Fingers must be kept off the far end of a linear axis, where a housing stands 19.5 mm out of the base's end face and a turning shaft end, at z 36, reaches 22.5 mm. With x from the centre and z from the machine bed, the housing is 111 mm wide up to z 26.5, 72 mm wide above, and ends at z 69.5. The base is 135 mm wide with upright sides to z 44; its roof then slopes in to x ±53, z 69 and x ±33.5, z 73.5. Above z 61 the roof projects 5.5 mm past the end face. M4 threads lie at x ±62.5, z 39.5 and x ±59.5, z 8; round the lower two the housing is cut back to 14 mm diameter. A nut slot in each side, at z 29, must stay open. A band 0.5 mm deep runs along each side of the base from z 12 to 23, and its feet reach from x ±33 to ±65. Indoors, 1,500 a year, light knocks only.

This is a deep, rounded shell with bosses, and at 1,500 a year a simple mould pays better than milling one. I use ABS with a wall of 2.5 mm. Everything draws along the travel, so the mould needs no slides: the outside has 1° of draft and the bosses half that.

The cap is 29.5 mm long. Inside, 27 mm of depth leaves 4.5 mm beyond the shaft end. Its end is slightly crowned and its edge rounded. The top is cut back 6 mm at the rim, where the roof's end lies with 0.5 mm to spare.

The lower screws seat 3 mm from the rim. The upper ones seat 18.5 mm out, where the counterbore leaves no thin wall beside the head. Their bosses are cored from behind to 2.5 mm, so that they don't sink. A notch in each side carries the nut slot on for 10 mm.

The model, in build123d:

```python
"""End cap."""

from functools import cache
from math import radians, tan
from build123d import *

axis_z = 36
base_half = 67.5
roof_z = 73.5
side_z, shoulder_angle = 44, 60
ridge_x, roof_angle = 33.5, 13
ridge_r, eave_r = 15, 4
heel_z, heel_angle = 6, 15
band_z0, band_z1, band_depth = 12, 23, 0.5
end_half = 67
end_screws = [(side * x, z) for x, z in ((62.5, 39.5), (59.5, 8)) for side in (1, -1)]
shoulder_slope, roof_slope = tan(radians(shoulder_angle)), tan(radians(roof_angle))
eave_x = (side_z + base_half * shoulder_slope - roof_z - ridge_x * roof_slope) / (shoulder_slope - roof_slope)
eave_z = roof_z - (eave_x - ridge_x) * roof_slope
relief_depth = 1
slot_z = 29
cover_skirt_z = 61
cover_lap = 6
cover_play = 0.5
cap_length, cap_crown, cap_round, cap_corner_r, cap_foot_r, cap_draft = 29.5, 450, 10, 12, 1.5, 1
cap_crease = 0.15  # the crown cuts this deep into the rounded edge
cap_wall, cap_web, cap_root_r, cap_waist_r = 2.5, 1.8, 0.7, 1.5
cap_notch_length, cap_notch_width, cap_notch_depth, cap_notch_r = 10, 6.5, 5, 1.2
cap_channel_length = 20  # how far each notch runs on behind the wall
cap_recess_half, cap_bore_d, cap_bore_r = 19, 8, 0.2
cap_upper_seat = 18.5  # further out, where no thin wall is left beside the head
cap_lower_seat = 3
cap_seats = [(x, z, cap_upper_seat if z > slot_z else cap_lower_seat) for x, z in end_screws]
cap_core_length, cap_core_width, cap_core_z = 9, 5.2, 39.2  # coring of the upper bosses
cap_pad_x, cap_pad_width, cap_pad_length, cap_pad_r = 42, 18, 23, 2  # they run from the rim, so that they draw
METRIC = {3: (0.5, 3.4, 6), 4: (0.7, 4.5, 7.5), 5: (0.8, 5.5, 9.5), 6: (1, 6.6, 11)}
UP = (Align.CENTER, Align.CENTER, Align.MIN)


def both_sides(half):
    """A whole outline from the corners of its right half."""
    return [*half, *[(-x, z) for x, z in reversed(half)]]


def shoulder_z(x):
    return side_z + (base_half - x) * shoulder_slope


def corners_at(sketch, x, z):
    """The two corners of a symmetric sketch at -x and x."""
    return [v for v in sketch.vertices() if abs(abs(v.X) - x) < 0.01 and abs(v.Y - z) < 0.01]


def end_outline(bottom=relief_depth):
    """The right half of the end cap's outline, before rounding."""
    return [(end_half - (heel_z - bottom) * tan(radians(heel_angle)), bottom), (end_half, heel_z),
            (end_half, shoulder_z(end_half)), (eave_x, eave_z), (ridge_x, roof_z)]


def cap_crown_sphere(inset, mode):
    with Locations((0, axis_z, cap_length - cap_crown)):
        Sphere(cap_crown - inset, rotation=(90, 0, 0), mode=mode)


@cache
def cap_body(inset):
    """The end cap as a solid, smaller all round by inset. Its z runs along the travel, its y up."""
    _, heel, shoulder, eave, ridge = half = end_outline(-cap_round)
    with BuildPart() as body:
        with BuildSketch() as outline:
            Polygon(*both_sides(half), align=None)
            fillet(corners_at(outline, *ridge), ridge_r)
            fillet(corners_at(outline, *heel) + corners_at(outline, *shoulder), cap_corner_r)
            if inset:
                fillet(corners_at(outline, *eave), cap_corner_r)
                offset(amount=-inset)
        extrude(amount=cap_length + cap_wall, taper=cap_draft)
        cap_crown_sphere(inset or -cap_crease, Mode.INTERSECT)
        fillet([e for e in body.faces().filter_by(GeomType.SPHERE).edges() if e.bounding_box().max.Y > 0], cap_round - inset)
        split(bisect_by=Plane((0, relief_depth + inset, 0), z_dir=(0, 1, -tan(radians(cap_draft)))))
        fillet(body.faces().sort_by(Axis.Y)[0].edges().sort_by(Axis.Z)[1:], cap_foot_r)
        if not inset:
            cap_crown_sphere(0, Mode.INTERSECT)
            fillet([e for e in body.edges().filter_by(GeomType.LINE) if abs(abs(e.center().X) - eave_x) < 1], eave_r)
    return body.part


@cache
def cap_outside():
    """The end cap as it looks from outside: still solid, with its band, pads and counterbores."""
    with BuildPart() as band:  # the base's side band runs on round the cap
        with Locations((0, band_z0 - band_depth)):
            Box(2 * (end_half + cap_wall), band_z1 - band_z0 + 2 * band_depth, cap_length + cap_wall, align=(Align.CENTER, Align.MIN, Align.MIN))
        add(cap_body(band_depth), mode=Mode.SUBTRACT)
        chamfer([e for e in band.edges(Select.NEW) if e.center().Z > band_depth], 2 * band_depth)
    with BuildPart() as recess:  # and down the middle of its crown
        Box(2 * cap_recess_half, (band_z0 + band_z1) / 2, cap_length, align=(Align.CENTER, Align.MIN, Align.MIN))
        cap_crown_sphere(band_depth, Mode.SUBTRACT)
    with BuildPart() as counterbores:
        for x, z, seat in cap_seats:
            with Locations((x, z, seat)):
                Cone(cap_bore_d / 2, cap_bore_d / 2 + cap_length * tan(radians(cap_draft / 2)), cap_length, align=UP)
        fillet([e for e in counterbores.edges().filter_by(GeomType.CIRCLE) if e.arc_center.Z < cap_length], cap_bore_r)
    with BuildPart() as pads:  # in line with the base's feet
        with BuildSketch():
            with Locations(*[(side * cap_pad_x, 0) for side in (1, -1)]):
                Rectangle(cap_pad_width, cap_wall, align=(Align.CENTER, Align.MIN))
        extrude(amount=cap_pad_length, taper=cap_draft / 2)
        fillet(pads.edges().filter_by(Axis.Y).group_by(Axis.Z)[-1], cap_pad_r)
    with BuildPart() as cap:
        add(cap_body(0))
        add(pads.part)
        fillet([e for e in cap.edges(Select.NEW) if e.center().Z > cap_root_r], cap_root_r)
        for cut in (band, recess, counterbores):
            add(cut.part, mode=Mode.SUBTRACT)
    return cap.part


@cache
def cap_hollows():
    """All that is taken out of the end cap from its open side."""
    (upper_x, upper_z), _, (lower_x, lower_z), _ = end_screws
    boss_r, box_x, box_z = cap_bore_d / 2 + cap_web, end_half - cap_notch_depth - cap_web, slot_z - cap_notch_width / 2 - cap_web
    with BuildPart() as room:
        with BuildSketch() as floor:  # what the bosses and the boxes behind the notches leave free
            Rectangle(2 * end_half, roof_z, align=(Align.CENTER, Align.MIN))
            for side in (1, -1):
                with Locations((side * upper_x, upper_z)):
                    Circle(boss_r, mode=Mode.SUBTRACT)
                with Locations((side * end_half, 0)):
                    RectangleRounded(2 * (end_half - lower_x + boss_r), 2 * (lower_z + boss_r), boss_r, mode=Mode.SUBTRACT)
                with Locations((side * end_half, box_z)):
                    RectangleRounded(2 * (end_half - box_x), upper_z - box_z + cap_notch_r + cap_web, cap_notch_r + cap_web,
                                     align=(Align.CENTER, Align.MIN), mode=Mode.SUBTRACT)
            fillet([v for v in floor.vertices() if abs(abs(v.X) - box_x) < 0.01 and v.Y > slot_z], cap_waist_r)
        extrude(amount=cap_length, taper=cap_draft / 2)
        add(cap_body(cap_wall), mode=Mode.INTERSECT)
        fillet([e for e in room.edges(Select.NEW) if e.center().Z > cap_root_r], cap_root_r)
    with BuildPart() as openings:
        with BuildSketch():  # the cover lies in this rebate
            with Locations((0, roof_z)):
                Rectangle(2 * base_half, 2 * (roof_z - cover_skirt_z + cover_play))
        extrude(amount=cover_lap, taper=cap_draft)
        fillet(openings.edges().group_by(Axis.Z)[-1], cover_play)
        with BuildSketch():  # notches, in which the T-slots run out
            with Locations(*[(side * end_half, slot_z) for side in (1, -1)]):
                RectangleRounded(2 * cap_notch_depth, cap_notch_width, cap_notch_r)
        extrude(amount=cap_notch_length, taper=cap_draft)
        fillet(openings.edges().group_by(Axis.Z)[-1], cap_root_r)
        with BuildSketch():  # the upper bosses are cored up to the screws' seats
            with Locations(*[(side * upper_x, cap_core_z) for side in (1, -1)]):
                SlotOverall(cap_core_length, cap_core_width, rotation=90)
        extrude(amount=cap_upper_seat - cap_wall, taper=cap_draft / 2)
        fillet(openings.edges().group_by(Axis.Z)[-1], cap_notch_r)
        with BuildSketch():  # channels behind the wall
            with Locations(*[(side * (end_half - (cap_notch_depth + cap_wall) / 2), slot_z) for side in (1, -1)]):
                RectangleRounded(cap_notch_depth - cap_wall, cap_notch_width, cap_notch_r)
        extrude(amount=cap_channel_length, taper=cap_draft)
        fillet(openings.edges().group_by(Axis.Z)[-1], cap_root_r)
        for x, z, seat in cap_seats:
            with Locations((x, z)):
                Cone(METRIC[4][1] / 2 + seat * tan(radians(cap_draft / 2)), METRIC[4][1] / 2, seat, align=UP)
    return room.part, openings.part


with BuildPart() as cap:
    add(cap_outside())
    for hollow in cap_hollows():
        add(hollow, mode=Mode.SUBTRACT)

result = cap.part
```
